At each end of a vacuum gripper's cross a suction cup meets the carton. This part joins cup and arm. Datum: the arm's rear face, away from the carton.

- Arm: steel box tube, 50 wide and 40 high; this part is welded onto its open end and closes it. The vacuum arrives 20 mm from the datum.
- Cup: a bellows, 40 across and 36 high, which gives 10 mm when it grips. Its nipple has a G1/8 thread, 7.5 long.
- An ejector on the arm stands up to 70 mm from the datum with its screws, and must never touch a carton.
- The bellows tear when struck from the side.
- Pull on the cup: 42 N at 0.6 bar of vacuum.
- 1,600 a year.

Bright square bar of 50 mm already has the arm's width, so a length of it needs only milling and drilling, and mild steel welds to the tube.

The block is 74 mm high, which puts its face 4 mm beyond the ejector. The cup sits in a well 44 across and 24 deep. The steel shields the lower two thirds of the bellows from the side, with 2 mm of play round them. The other 12 mm stand out, so the cup uses its full 10 mm stroke before the carton could meet the steel. Round the well 3 mm of wall remain at the thinnest place, enough for knocks.

In the well's floor a G1/8 thread, 10 deep, takes the nipple. An 8 mm hole goes on down the middle and meets a 7 mm cross hole from the arm's side, 20 mm above the rear face.

The model, in CadQuery:

```python
"""Tip block."""

import math
import cadquery as cq

DRILL_POINT = 140
BAR_W = 50
BAR_H = 40
TIP_H = 74
CUP_WELL = (44, 24)
CUP_THREAD = (9.73, 0.907)
AIR_WAY = 8


def drilled(d, depth, pitch):
    """Diameter and full depth of the drill that goes before a tap or reamer."""
    return round((d - pitch) * 20) / 20, depth + 3 * pitch


def point_length(d, angle=DRILL_POINT):
    return d / 2 / math.tan(math.radians(angle / 2))


lead_in = 0.5
well_r = CUP_WELL[0] / 2
floor = TIP_H - CUP_WELL[1]
thread_r = CUP_THREAD[0] / 2
thread_depth = 10
tap_d, tap_depth = drilled(CUP_THREAD[0], thread_depth, CUP_THREAD[1])
way_end = BAR_H / 2 - 5

# well, cup and way
bore = (
    cq.Workplane("XZ")
    .polyline([
        (0, TIP_H),
        (well_r + lead_in, TIP_H),
        (well_r, TIP_H - lead_in),
        (well_r, floor),
        (thread_r, floor),
        (thread_r, floor - thread_depth),
        (tap_d / 2, floor - thread_depth),
        (tap_d / 2, floor - tap_depth),
        (AIR_WAY / 2, floor - tap_depth - point_length(tap_d - AIR_WAY)),
        (AIR_WAY / 2, way_end),
        (0, way_end - point_length(AIR_WAY)),
    ])
    .close()
    .revolve(360, (0, 0, 0), (0, 1, 0))
)

inlet = (
    cq.Workplane("YZ", origin=(-BAR_W / 2, 0, BAR_H / 2))
    .circle((AIR_WAY - 1) / 2)
    .extrude(BAR_W / 2)
)

result = (
    cq.Workplane("XY")
    .box(BAR_W, BAR_W, TIP_H, centered=(True, True, False))
    .cut(bore)
    .cut(inlet)
)
```
